- Wall between an AGV motor's windings and its holding brake.
- Datum: the joint with the motor tube, z = 0, with the brake positive.
- Tube and brake cover are both 130 mm outside and 110.05 inside. The cover's joint is at z = 6. Four M4 tie screws on a 122 mm circle run through tube and wall into the cover. Each joint has an O-ring, 112 mm inside, of 1.5 mm cord.
- 6202 bearing (35 × 11), from −9.2 to 1.8, with a wave washer 1.7 high behind it.
- Windings end at z = −13. The splices of their leads reach z = −7, and stay at least 40 mm from the axis.
- Brake: rated 8 N m, mounted at z = 8 by three M5 × 50 screws on 90 mm, which reach 7.2 mm in. Its lined disc, 79 mm across, is clamped against this wall.
- The 15 mm shaft passes through.
- 400 a year.

The brake's lining rubs on this wall, and that decides the material. Aluminium would score, so it is C45, with the wall itself as the friction face and no extra plate.

The bearing seat and the front pilot are turned in one chucking, so the rotor runs true in the stator. The seat lies in a boss 46 mm across that reaches 10 mm into the tube, inside the splices and to 3 mm short of the windings, and saves length. It goes on to z = 3.5, where a shoulder backs the wave washer. The 22 mm hole behind clears the shaft.

The rim is 6 mm thick. Pilots 2 mm high on both sides centre tube and cover, so the middle is 10 mm thick, enough for the M5 threads. An O-ring groove 1.15 mm deep is milled in each joint face, inside the tie screws, and squeezes the cord by 23 %.

CAD program (build123d, mm):

```python
"""Rear shield."""

import math
from collections import namedtuple
from build123d import *

PITCH = {3: 0.5, 4: 0.7, 5: 0.8, 6: 1, 8: 1.25, 10: 1.5}  # ISO 261 coarse threads
EDGE = 0.5
MOUTH = 0.3
UNDERCUT, UNDERCUT_R, UNDERCUT_DEEP = None, 0.5, 0.2  # marks the foot of a ground shoulder, where the wheel runs out
REAM_STOCK, DRILL_POINT = 0.2, 140
DOWN = (0, 0, -1)
Holes = namedtuple("Holes", "kind d depth at along through pitch", defaults=(False, None))
Bearing = namedtuple("Bearing", "bore outside width")


def polar(radius, angle, *z):
    return (radius * math.cos(math.radians(angle)), radius * math.sin(math.radians(angle)), *z)


def circle_of(diameter, count, first, z):
    return [polar(diameter / 2, first + k * 360 / count, z) for k in range(count)]


def pitch_of(holes):
    return holes.pitch or PITCH[holes.d]


def first_drill(holes):
    """Diameter and full depth of the drill that opens a hole."""
    if holes.kind == "tap":
        return round(holes.d - pitch_of(holes) + 0.001, 1), holes.depth + 2 * pitch_of(holes)
    if holes.kind == "ream":
        return round(holes.d - REAM_STOCK, 1), holes.depth + 1
    return holes.d, holes.depth


def bores(*patterns):
    """What the drills, taps, reamers and counterbores of these patterns take away."""
    solids = []
    for h in patterns:
        r, (drill, deep) = h.d / 2, first_drill(h)
        mouth = [(r + MOUTH, 0), (r, -MOUTH)] if h.kind in ("tap", "ream") and h.d <= 12 else [(r, 0)]
        if h.kind == "sink":
            wall = [(r, 0), (0, -r)]
        elif h.through or h.kind == "flat":
            wall = [*mouth, (r, -h.depth), (0, -h.depth)]
        else:
            step = [(r, -h.depth)] if drill != h.d else []
            wall = [*mouth, *step, (drill / 2, -h.depth), (drill / 2, -deep), (0, -deep - drill / 2 / math.tan(math.radians(DRILL_POINT / 2)))]
        with BuildPart() as one:
            with BuildSketch(Plane.XZ):
                Polygon((0, 0), *dict.fromkeys(wall), align=None)
            revolve(axis=Axis.Z)
        solids += [one.part.solid().moved(Plane(origin=p, z_dir=-Vector(h.along)).location) for p in h.at]
    return solids


def corners(profile):
    """The (radius, z) points of a turned profile whose corners are (diameter, z), (diameter, z, chamfer) or (diameter, z, UNDERCUT)."""
    points, out = [Vector(p[0] / 2, p[1]) for p in profile], []
    for k, (p, given) in enumerate(zip(points, profile)):
        near = (points[k - 1], points[(k + 1) % len(points)])
        out += [p + (q - p).normalized() * given[2] for q in near] if any(given[2:]) else [p]
    return [(round(p.X, 4), round(p.Y, 4)) for p in out]


def undercuts(profile):
    """(diameter, z, way) of each undercut shoulder; way leads from the shoulder along its seat."""
    return [(p[0], p[1], math.copysign(1, before[1] + after[1] - 2 * p[1])) for before, p, after in zip(profile, profile[1:], profile[2:]) if p[2:] == (UNDERCUT,)]


def section(profile):
    with BuildSketch(Plane.XZ) as half:
        Polygon(*corners(profile), align=None)
        for d, z, way in undercuts(profile):
            with Locations((d / 2 - UNDERCUT_DEEP, z + way * UNDERCUT_R)):
                SlotOverall(4 * UNDERCUT_R, 2 * UNDERCUT_R, align=(Align.MIN, Align.CENTER), mode=Mode.SUBTRACT)
    return half.sketch


B6202 = Bearing(15, 35, 11)
MOTOR_D = 130
STATOR_D = 110
TIE_PCD = 122
TIE_TURN = 22.5
TIE_HOLE = 4.8
CASE_RING, CASE_CORD, CASE_GROOVE, CASE_GROOVE_DEEP = 112, 1.5, 2, 1.15  # an O-ring in each joint of the case, inside the screws, squeezed by 23 %
SHIELD_T = 6
SHIELD_PILOT = 2
SHIELD_BOSS = 46
SHIELD_BOSS_L = 10
SHIELD_SEAT = 3.5
SHIELD_BORE = 22
BRAKE_PCD = 90
BRAKE_ANGLE = 180
BRAKE_FACE = SHIELD_T + SHIELD_PILOT
REAR_SHIELD = [(B6202.outside, -SHIELD_BOSS_L, EDGE), (SHIELD_BOSS, -SHIELD_BOSS_L, EDGE), (SHIELD_BOSS, -SHIELD_PILOT), (STATOR_D, -SHIELD_PILOT, EDGE), (STATOR_D, 0),
               (MOTOR_D, 0, EDGE), (MOTOR_D, SHIELD_T, EDGE), (STATOR_D, SHIELD_T), (STATOR_D, BRAKE_FACE, EDGE), (SHIELD_BORE, BRAKE_FACE, EDGE), (SHIELD_BORE, SHIELD_SEAT),
               (B6202.outside, SHIELD_SEAT)]
SHIELD_HOLES = Holes("drill", TIE_HOLE, SHIELD_T, circle_of(TIE_PCD, 4, TIE_TURN, SHIELD_T), DOWN, True)
SHIELD_BRAKE_THREADS = Holes("tap", 5, BRAKE_FACE + SHIELD_PILOT, circle_of(BRAKE_PCD, 3, BRAKE_ANGLE + 60, BRAKE_FACE), DOWN, True)


def turned(profile, *patterns):
    """A plain turned piece with its holes."""
    with BuildPart() as piece:
        revolve(section(profile), axis=Axis.Z)
        for pattern in patterns:
            add(bores(pattern), mode=Mode.SUBTRACT)
    return piece.part


def case_groove(z):
    """The room of an O-ring in an end face, from the height z up."""
    middle = CASE_RING + CASE_CORD
    return turned([(middle + side * CASE_GROOVE, z + up * CASE_GROOVE_DEEP) for side, up in ((-1, 0), (1, 0), (1, 1), (-1, 1))])


with BuildPart() as shield:
    add(turned(REAR_SHIELD, SHIELD_HOLES, SHIELD_BRAKE_THREADS))
    add([case_groove(0), case_groove(SHIELD_T - CASE_GROOVE_DEEP)], mode=Mode.SUBTRACT)

result = shield.part
```
